Background: a gripper's turning head has two side walls, each guiding one sliding jaw. Design the wall on the −y side. Datum: the head's axis at the wall's top face, z up.

Requirements:
- Top: bears on a disc with M2 threads at (±10, −13.5), against a land 0.6 mm deep whose edge is at y −10.5.
- Guide rail: 39 × 5 × 3.6 mm, along x at z −11.2, its base at y −11.7, with M2 screws at x 0 and ±15.
- The jaw's leg slides with its outer face at y −10.2. A slot in it, 8.5 mm long, must meet a 2.5 mm stop at x 0, z −2.5, giving 6 mm of travel.
- The head turns within a 46 mm circle.
- Loads: 35 N of grip, and 100 N up or down at the jaw.
- 2,000 a year, two in each gripper.

The rail's seat decides how deeply the jaw's drive meshes, so the wall is milled from 6061-T6 flat bar and the seat is held closely to the inner face. Hard anodising finishes it, with the M2 threads and the stop's hole plugged: a coat of 0.05 mm grows 0.025 mm on each face, which would bind the screws and make the pin's press far too tight.

The wall is 6 mm thick, from y −10.5 to −16.5, which leaves the sliding leg 0.3 mm. Its ends follow the 46 mm circle. A groove 1.2 mm deep and 5.08 mm wide aligns the rail along its length. Behind it the M2 threads are 3.4 mm deep, and their drill stops 0.7 mm short of the outer face.

Two long M2 screws rise through the full 19 mm height into the disc, with sunk heads. At x ±10 they pass between the rail's screws.

The stop is a steel pin pressed 4.2 mm into a reamed hole. It stands 1.8 mm proud, 1.5 mm of it in the leg's slot, and ends the travel both ways: 8.5 − 2.5 = 6 mm.

CAD program (CadQuery, mm):

```python
"""Head cheek. Origin on the head's axis, on the level of its top; it stands on the -y side."""

import cadquery as cq

PITCH = {1.6: 0.35, 2: 0.4, 2.5: 0.45, 3: 0.5, 4: 0.7, 12: 1.5}
CLEARANCE = {1.6: 1.8, 2: 2.3, 2.5: 2.8, 3: 3.3, 4: 4.3}
COUNTERBORE = {1.6: 3.3, 2: 4.2, 3: 6, 4: 7.3}
LEAD_IN = 0.3
PLAY = 0.04
PIN_PRESS = 0.02  # off the hole of a pressed pin
HEAD_SINK = 2.3  # counterbore of an M2 cap screw
DISC_D = 46
DISC_Z = 23.5
HEAD_W, CHANNEL, CHEEK_Z = 33, 21, 4.5
CHEEK_H, CHEEK_BEVEL_OUT, CHEEK_BEVEL_IN = DISC_Z - CHEEK_Z, 0.6, 1.2
CHEEK_SCREW_X, CHEEK_SCREW_Y = 10, (HEAD_W + CHANNEL) / 4
RAIL_Z = 12.3
RAIL_SEAT = 11.7
RAIL_THREAD = 3.4
RAIL_W = 5
RAIL_PITCH = 15
PIN_Z = 21
STOP_D = 2.5
STOP_DEPTH = 4.2


def core_depth(d, depth):
    """How deep the tap drill goes for a blind thread."""
    return round(depth + 1.5 * PITCH[d] + 0.1, 1)


def tapped(body, d, depth):
    return body.cboreHole(d - PITCH[d], d, depth, core_depth(d, depth))


def dowel_hole(body, d, depth, play=0):
    """Reamed, with the drill's run-on under it."""
    return body.cboreHole(d - 0.2, d + play, depth, depth + 0.6)


CHEEK_SCREWS = [(s * CHEEK_SCREW_X, 0) for s in (-1, 1)]
RAIL_SCREWS = [(0, k * RAIL_PITCH) for k in (-1, 0, 1)]

slab = cq.Workplane(origin=(0, -CHEEK_SCREW_Y, -CHEEK_H)).box(
    DISC_D, (HEAD_W - CHANNEL) / 2, CHEEK_H, centered=(True, True, False)
)
part = cq.Workplane("XY").circle(DISC_D / 2).extrude(-CHEEK_H).intersect(slab)
part = part.faces("<Z").edges("<Y").chamfer(CHEEK_BEVEL_OUT)
part = part.faces("<Z").edges(">Y").chamfer(CHEEK_BEVEL_IN)

rail = cq.Workplane(origin=(0, -RAIL_SEAT, RAIL_Z - DISC_Z)).box(
    DISC_D, RAIL_SEAT, RAIL_W + 2 * PLAY, centered=(True, False, True)
)
part = part.cut(rail)

part = (
    part.faces("<Z")
    .workplane(origin=(0, -CHEEK_SCREW_Y, -CHEEK_H))
    .pushPoints(CHEEK_SCREWS)
    .cboreHole(CLEARANCE[2], COUNTERBORE[2], HEAD_SINK)
)

rail_seat = cq.Workplane("ZX", origin=(0, -RAIL_SEAT, RAIL_Z - DISC_Z))
part = tapped(part.copyWorkplane(rail_seat).pushPoints(RAIL_SCREWS), 2, RAIL_THREAD)

pin_seat = cq.Workplane("ZX", origin=(0, -CHANNEL / 2, PIN_Z - DISC_Z))
part = dowel_hole(
    part.copyWorkplane(pin_seat).pushPoints([(0, 0)]), STOP_D, STOP_DEPTH, -PIN_PRESS
)
part = part.faces(">Y").edges("%CIRCLE").chamfer(LEAD_IN)

result = part
```
